A servo motor's shaft turns at 2,800 rpm, passes on 20.3 N m at peak and bears 900 N of belt pull 25 mm in front of the mounting face, the datum for what follows. In front it ends at 50 mm as a 24 j6 shaft end from a shoulder at 2.7 mm, with an 8 x 7 x 32 mm key from 15 to 47 mm and an M8 thread; behind the datum it carries a 25 x 17 mm bearing with its rear face at 27.5 mm and a 25 x 1.2 circlip before it, a laminated core of 25.1 mm bore between two pressed plates of 25.00 mm bore, from 41 to 121.5 mm, with a 4 x 4 x 45 mm key at its middle, and a 20 x 14 mm bearing from 130 to 144 mm. At 150 mm sits an encoder hub with a 10 mm bore 7.5 mm deep, an M4 screw and a 2 mm pin 8.2 mm off the axis, in line with both keys; 6,000 shafts a year.

The belt's pull bends the shaft most at the front bearing: 900 N x 44 mm is 40 N m, or 26 MPa at 25 mm diameter. Strength is ample, so the bearing bores set the diameters. I use tempered 42CrMo4 bar, whose hard surface resists bruising as pulleys go on and off, and which needs no later heat treatment.

The shaft is turned, then its seats are ground between centres. A 32 mm collar is the largest step: the front bearing stops on one side of it, the core's plate on the other. From there the diameters fall toward both ends, so each piece goes on from its own end; the front plate has to be pressed along the whole core seat. The core's seat is 25.04 mm, which presses the plates by 0.04 mm and leaves the core a thin gap for retaining compound.

Reliefs 0.3 mm deep let the grinding wheel run out at the shoulders. Both keyways and the pin's slot lie on one side and are milled in one set-up, so the encoder keeps its angle to the magnets.

CAD program (CadQuery, mm):

```python
"""Shaft. z = 0 lies in the mounting face. Both keyways and the slot for the encoder's pin are on +y, and are cut in one set-up."""

import math
import cadquery as cq

PILOT_H = 2.7
SHAFT_END_D, SHAFT_END_L = 24, 50
KEY_H = 7
KEY_AT = 15
KEYWAY_W, KEYWAY_DEPTH = 7.97, 4  # P9
END_THREAD, END_THREAD_L = 8, 19
LEAD_IN = 0.6
PITCH = {3: 0.5, 4: 0.7, 8: 1.25}
DRILL_POINT = 140
STACK_AT = -43
SHEET_T = 0.5
ROWS = 3
ROW_SHEETS = 51
CORE_KEY = 4
CORE_KEY_L = 45
CORE_KEY_FLOOR = 10
CORE_KEYWAY_W = 3.97
MAGNET_L = SHEET_T * ROW_SHEETS
CORE_L = MAGNET_L * ROWS
PLATE_T = 2
PLATE_BORE = 25
CORE_SEAT_D, COLLAR_D, NECK_D, STUB_D, STUB_L = 25.04, 32, 18, 9.98, 7
FRONT_BEARING, FRONT_BEARING_AT = (25, 62, 17, 36.6, 11.5), -27.5  # 6305, at its rear face
REAR_BEARING, REAR_BEARING_AT = (20, 47, 14, 28.6, 7.9), -144  # 6204, at its rear face
JOURNAL_FIT = 0.01  # the journals are k5
SNAP_GROOVE_D = 23.9
SNAP_GROOVE_W = 1.3
RELIEF_W, RELIEF_DEPTH = 2, 0.3
SHOULDER_AT = PILOT_H
HUB_AT = -150
HUB_L = 10
HUB_SCREW_L = 10
HUB_PIN_D = 2
HUB_PIN_R = 8.2
HUB_PIN_OUT = 3
PIN_SLOT_W = 2.04


def turned(corners):
    """The body that a half section (radius, z) sweeps about z."""
    return cq.Workplane("XZ").polyline(corners).close().revolve(360, (0, 0, 0), (0, 1, 0))


def drill_tip(d):
    return d / 2 / math.tan(math.radians(DRILL_POINT / 2))


def tap_drill(d):
    return round(d - PITCH[d], 1)


def drilled_depth(d, thread_l):
    return thread_l + 3 * PITCH[d]


def tapped_hole(d, thread_l, mouth_d):
    """A blind thread, down from z = 0, with a centre hole at its mouth and the tap drill's hole below it."""
    core, depth = tap_drill(d), drilled_depth(d, thread_l)
    return turned([(0, 0), (mouth_d / 2, 0), (d / 2, -(mouth_d - d) / 2 * math.sqrt(3)), (d / 2, -thread_l),
                   (core / 2, -thread_l), (core / 2, -depth), (0, -depth - drill_tip(core))])


FRONT_SEAT_AT = FRONT_BEARING_AT + FRONT_BEARING[2]
CORE_SEAT_AT = STACK_AT + PLATE_T
REAR_SHOULDER_AT = REAR_BEARING_AT + REAR_BEARING[2]
SHAFT_REAR_AT = HUB_AT - STUB_L
HUB_THREAD_L = HUB_SCREW_L - (HUB_L - STUB_L) + 1.5
SHAFT_STEPS = [(SHAFT_END_D, SHAFT_END_L, SHOULDER_AT), (FRONT_BEARING[0] + JOURNAL_FIT, SHOULDER_AT, FRONT_BEARING_AT),
               (COLLAR_D, FRONT_BEARING_AT, CORE_SEAT_AT), (CORE_SEAT_D, CORE_SEAT_AT, REAR_SHOULDER_AT),
               (REAR_BEARING[0] + JOURNAL_FIT, REAR_SHOULDER_AT, REAR_BEARING_AT - 1), (NECK_D, REAR_BEARING_AT - 1, HUB_AT), (STUB_D, HUB_AT, SHAFT_REAR_AT)]
SHAFT_GROOVES = [(SHAFT_END_D - 2 * RELIEF_DEPTH, SHOULDER_AT, RELIEF_W), (SNAP_GROOVE_D, FRONT_SEAT_AT, SNAP_GROOVE_W),
                 (FRONT_BEARING[0] - 2 * RELIEF_DEPTH, FRONT_BEARING_AT, RELIEF_W), (PLATE_BORE - 2 * RELIEF_DEPTH, CORE_SEAT_AT - SNAP_GROOVE_W, SNAP_GROOVE_W),
                 (REAR_BEARING[0] - 2 * RELIEF_DEPTH, REAR_SHOULDER_AT - RELIEF_W, RELIEF_W)]
SHAFT_CHAMFERS = [1, 0.1, 0.4, 0.4, LEAD_IN, 0.4, LEAD_IN]  # the small one leaves a pulley its shoulder
CORE_MIDDLE = STACK_AT - CORE_L / 2
PIN_SLOT_FLOOR, PIN_SLOT_AT = HUB_PIN_R - HUB_PIN_D / 2 - 0.2, HUB_AT + HUB_PIN_OUT + 0.3
KEYWAY_FLOOR = SHAFT_END_D / 2 - KEYWAY_DEPTH
CENTRES = {END_THREAD: 10.5, 4: 5.3}  # mouth diameters of the 60 degree centre holes, by their thread

section = []
for (d, front, rear), edge in zip(SHAFT_STEPS, SHAFT_CHAMFERS):
    section += [(d / 2 - edge, front), (d / 2, front - edge)] if d == COLLAR_D or front > CORE_SEAT_AT else [(d / 2, front)]
    section += [(d / 2, rear + edge), (d / 2 - edge, rear)] if rear <= CORE_SEAT_AT else [(d / 2, rear)]
shaft = turned([(0, SHAFT_END_L), *section, (0, SHAFT_REAR_AT)])

for root, z, width in SHAFT_GROOVES:
    shaft = shaft.cut(cq.Workplane("XY", origin=(0, 0, z)).circle(COLLAR_D).circle(root / 2).extrude(width))

for floor, middle, length, width in ((KEYWAY_FLOOR, SHAFT_END_L, 2 * (SHAFT_END_L - KEY_AT), KEYWAY_W),
                                     (CORE_KEY_FLOOR, CORE_MIDDLE, CORE_KEY_L - CORE_KEY + 0.2, CORE_KEYWAY_W),
                                     (PIN_SLOT_FLOOR, HUB_AT, 2 * (PIN_SLOT_AT - HUB_AT), PIN_SLOT_W)):
    shaft = shaft.cut(cq.Workplane("XZ", origin=(0, floor, middle)).slot2D(length + width, width, 90).extrude(-KEY_H))

front_hole = tapped_hole(END_THREAD, END_THREAD_L, CENTRES[END_THREAD]).translate((0, 0, SHAFT_END_L))
rear_hole = tapped_hole(4, HUB_THREAD_L, CENTRES[4]).rotate((0, 0, 0), (1, 0, 0), 180).translate((0, 0, SHAFT_REAR_AT))

result = shaft.cut(front_hole).cut(rear_hole)
```
